This frame closes a toy's lamp unit and leaves the lamp and its switches open to a child's fingers.

Datum: centre of the unit's underside, z toward the light.
- Stands on a base 31.8 mm square with 3.9 mm corner radii, top at z 3.2.
- Bears on a circuit board, 28.4 mm square, top at z 7.2, at its corners only. It clamps the two -x corners; steel posts clamp the other two.
- The board carries an 8 mm lamp in the middle, up to z 19.0, and three slide switches centred 9 to 10 mm from it, with levers up to z 15.
- At x 12, y ±12, steel posts stand on the board. Their feet are 3.1 mm square and 6.15 mm long, with a 4.8 mm shank above. They must not turn while M1.6 screws from below draw them down on the board.
- At x -12, y ±12, 1.7 x 14 mm tapping screws come up from a seat at z 3.4.
- Metal strips, 2.6 mm high, wrap the two +x corners from z 3.2 upward. Behind the wall their ends clip round ring magnets, 5 mm across, which lie under the board at x 12, y ±12, from z 4.7 to 6.2.
- Bricks can be laid on top at z 19.2, on studs 4.9 x 1.7 mm.
- A child presses on it with 50 N.
- 20,000 a year.

Access to the switches rules out a closed cover. What remains is a low wall with four corner columns, injection moulded in ABS, which takes tapping screws and grips bricks.

The wall ends at z 9.6 and dips to 7.8 between the corners. Lobes inside the corners meet the board at 7.2, clear of its components. The tapping screws press the -x pair down on it.

At the +x corners the columns end at z 13.2, with square 3.3 mm holes that keep the posts from turning. The holes are 6.0 mm deep and the feet 6.15 mm long, so the posts always land on the board and clamp it there. Their shoulders stand 0.15 mm above the columns, and the frame can lift that far at +x before they stop it.

The other two columns rise to 19.2 and end in studs. A bore of 3.7 mm keeps them from being solid, then a 1.35 mm pilot takes the screw from z 12.6. If one column takes all 50 N, its roughly 34 mm² carry 1.5 MPa.

Coves blend the columns into the wall. Notches 2.75 mm high let the strips through, and 5.7 mm hollows clear the magnets. Everything inside opens toward the base, so the mould needs no slides.

The part in FreeCAD (millimetres):

```python
"""Lamp frame."""

import math
import FreeCAD as App
import Part
from FreeCAD import Vector

PITCH = 8
GAP = 0.1  # each side of a brick stands back from the grid
PLATE_H = 3.2
BRICK_H = 9.6
STUD_D = 4.9
STUD_H = 1.7
STUD_EDGE = 0.25
SOCKET_D = 4.86  # what walls, tubes and pins leave for a stud: 0.02 tight at each contact
WALL = (PITCH - SOCKET_D) / 2 - GAP
DRAFT = 0.5
BLOCK_W = 4 * PITCH - 2 * GAP
BLOCK_R = PITCH / 2 - GAP
BLOCK_H = 2 * BRICK_H
BLOCK_EDGE = 0.4
CORNER = 1.5 * PITCH
POST_CORNERS = [(CORNER, -CORNER), (CORNER, CORNER)]
PLAIN_CORNERS = [(-CORNER, -CORNER), (-CORNER, CORNER)]
PILOT_D = 1.35
PILOT_ZS = (12.6, 18)
MAGNET_D = 5
MAGNET_PLAY = 0.1
BOARD_Z = 6.2
BOARD_T = 1
BOARD_TOP = BOARD_Z + BOARD_T
SEAT_Z = 13.2  # where a post comes out
POST_HOLE_AF = 3.3
POST_HOLE_R = 0.3
STRIP_T = 0.25
STRIP_W = 2.6
STRIP_LEG = 1  # its ends turn in this far past the corner's round
STRIP_PLAY = 0.15
LEG_BORE = 3.7
FRAME_H = 9.6
FRAME_DIP_Z = 7.8
FRAME_DIP_L = (12, 16.4)
FRAME_DIP_R = 2
FRAME_LOBE_R = 4.6
FRAME_POST_D = 7.6
FRAME_BLEND = 0.7  # from a lobe up into its column
SLOPE = math.tan(math.radians(DRAFT))
ORIGIN = Vector(0, 0, 0)
UP = Vector(0, 0, 1)


def rounded_square(width, radius, z):
    c = width / 2 - radius
    centers = [(c, c), (-c, c), (-c, -c), (c, -c)]
    arcs = [Part.makeCircle(radius, Vector(x, y, z), UP, 90 * i, 90 * (i + 1))
            for i, (x, y) in enumerate(centers)]
    edges = []
    for i, arc in enumerate(arcs):
        following = arcs[(i + 1) % 4]
        start = arc.valueAt(arc.LastParameter)
        end = following.valueAt(following.FirstParameter)
        edges += [arc, Part.makeLine(start, end)]
    return Part.Wire(edges)


def drafted_square(width, radius, z, height):
    inset = SLOPE * height
    low = rounded_square(width, radius, z)
    high = rounded_square(width - 2 * inset, radius - inset, z + height)
    return Part.makeLoft([low, high], True, True)


def drafted_round(radius, z, height):
    return Part.makeCone(radius, radius - SLOPE * height, height, Vector(0, 0, z))


def round_top(shape, top, radius):
    return shape.makeFillet(radius, [e for e in shape.Edges if e.CenterOfMass.z > top - 0.001])


def stud():
    return round_top(Part.makeCylinder(STUD_D / 2, STUD_H), STUD_H, STUD_EDGE)


def strip_notches():
    """The wall is open behind the two corner strips, and hollowed for the magnets."""
    start = CORNER - STRIP_LEG - STRIP_T / 2 - STRIP_PLAY / 2
    size = BLOCK_W / 2 + 1 - start
    notches = [Part.makeBox(size, size, STRIP_W + STRIP_PLAY, Vector(start, y, PLATE_H))
               for y in (start, -start - size)]
    magnet = drafted_round(MAGNET_D / 2 + STRIP_T + MAGNET_PLAY, PLATE_H, BOARD_Z - PLATE_H)
    magnet = magnet.rotated(ORIGIN, UP, 180)  # its seam faces the middle of the frame
    notches += [magnet.translated(Vector(x, y, 0)) for x, y in POST_CORNERS]
    return notches[0].multiFuse(notches[1:]).removeSplitter()


def corner_holes(bore):
    """From the board up: two square holes for the posts' feet, and two bores that core the corners and end in pilots for the case screws."""
    post_hole = drafted_square(POST_HOLE_AF, POST_HOLE_R, BOARD_TOP, SEAT_Z - BOARD_TOP)
    holes = [post_hole.translated(Vector(x, y, 0)) for x, y in POST_CORNERS]
    for d, low, top in ((bore, BOARD_TOP, PILOT_ZS[0]), (PILOT_D, *PILOT_ZS)):
        hole = drafted_round(d / 2, low, top - low)
        holes += [hole.translated(Vector(x, y, 0)) for x, y in PLAIN_CORNERS]
    return holes[0].multiFuse(holes[1:])


def frame_blends():
    """A cove round the root of each of the four columns."""
    inner, outer, top = FRAME_POST_D / 2 - GAP, FRAME_POST_D / 2 - GAP + FRAME_BLEND, FRAME_H + 2 * FRAME_BLEND
    start, end = Vector(outer, 0, FRAME_H), Vector(inner, 0, top)
    chord = end - start
    radius = 4 * FRAME_BLEND
    sagitta = radius - math.sqrt(radius ** 2 - (chord.Length / 2) ** 2)
    inward = Vector(-chord.z, 0, chord.x).normalize()
    middle = (start + end) * 0.5 + inward * sagitta
    lines = Part.makePolygon([end, Vector(0, 0, top), Vector(0, 0, FRAME_H), start])
    profile = Part.Wire(lines.Edges + [Part.Arc(start, middle, end).toShape()])
    cove = Part.Face(profile).revolve(ORIGIN, UP, 360)
    return [cove.translated(Vector(x, y, 0)) for x, y in POST_CORNERS + PLAIN_CORNERS]


# the lobes bear on the board's corners
lobe_h = FRAME_H - BOARD_TOP
lobe_top_r = FRAME_LOBE_R - lobe_h * math.tan(math.radians(2 * DRAFT))
lobe = Part.makeCone(FRAME_LOBE_R, lobe_top_r, lobe_h, Vector(CORNER, CORNER, BOARD_TOP))
lobe_limit = Part.Face(rounded_square(BLOCK_W - WALL, BLOCK_R - WALL / 2, 0)).extrude(Vector(0, 0, FRAME_H))
lobe = lobe.common(lobe_limit)
lobes = [lobe.rotated(ORIGIN, UP, angle) for angle in (0, 90, 180, 270)]

# each side dips between the corners
flat, wide = FRAME_DIP_L
dip_points = [(-flat / 2, FRAME_DIP_Z), (flat / 2, FRAME_DIP_Z), (wide / 2, FRAME_H), (-wide / 2, FRAME_H)]
dip_profile = Part.makePolygon([Vector(x, -BLOCK_W, z) for x, z in dip_points + dip_points[:1]])
dip = Part.Face(dip_profile).extrude(Vector(0, 2 * BLOCK_W, 0))
dip = dip.makeFillet(FRAME_DIP_R, [e for e in dip.Edges
                                   if e.Length > BLOCK_W and e.CenterOfMass.z < FRAME_DIP_Z + 0.001])

# walls, lobes and coves are trimmed together to the drafted outside of the block
slab_w = BLOCK_W + 2
part = Part.makeBox(slab_w, slab_w, FRAME_H - PLATE_H, Vector(-slab_w / 2, -slab_w / 2, PLATE_H))
part = part.cut(dip).cut(dip.rotated(ORIGIN, UP, 90))
part = part.cut(drafted_square(BLOCK_W - 2 * WALL, BLOCK_R - WALL, PLATE_H, FRAME_H - PLATE_H))
part = part.multiFuse(lobes + frame_blends()).removeSplitter()
part = part.common(drafted_square(BLOCK_W, BLOCK_R, PLATE_H, BLOCK_H))

columns = []
for corners, top in ((POST_CORNERS, SEAT_Z), (PLAIN_CORNERS, BLOCK_H)):
    column = round_top(drafted_round(FRAME_POST_D / 2, FRAME_H, top - FRAME_H), top, BLOCK_EDGE)
    columns += [column.translated(Vector(x, y, 0)) for x, y in corners]
studs = [stud().translated(Vector(x, y, BLOCK_H)) for x, y in PLAIN_CORNERS]
part = part.multiFuse(columns + studs).removeSplitter()
part = part.cut(strip_notches())
part = part.cut(corner_holes(LEG_BORE))

result = part.removeSplitter()
Part.show(result)
```
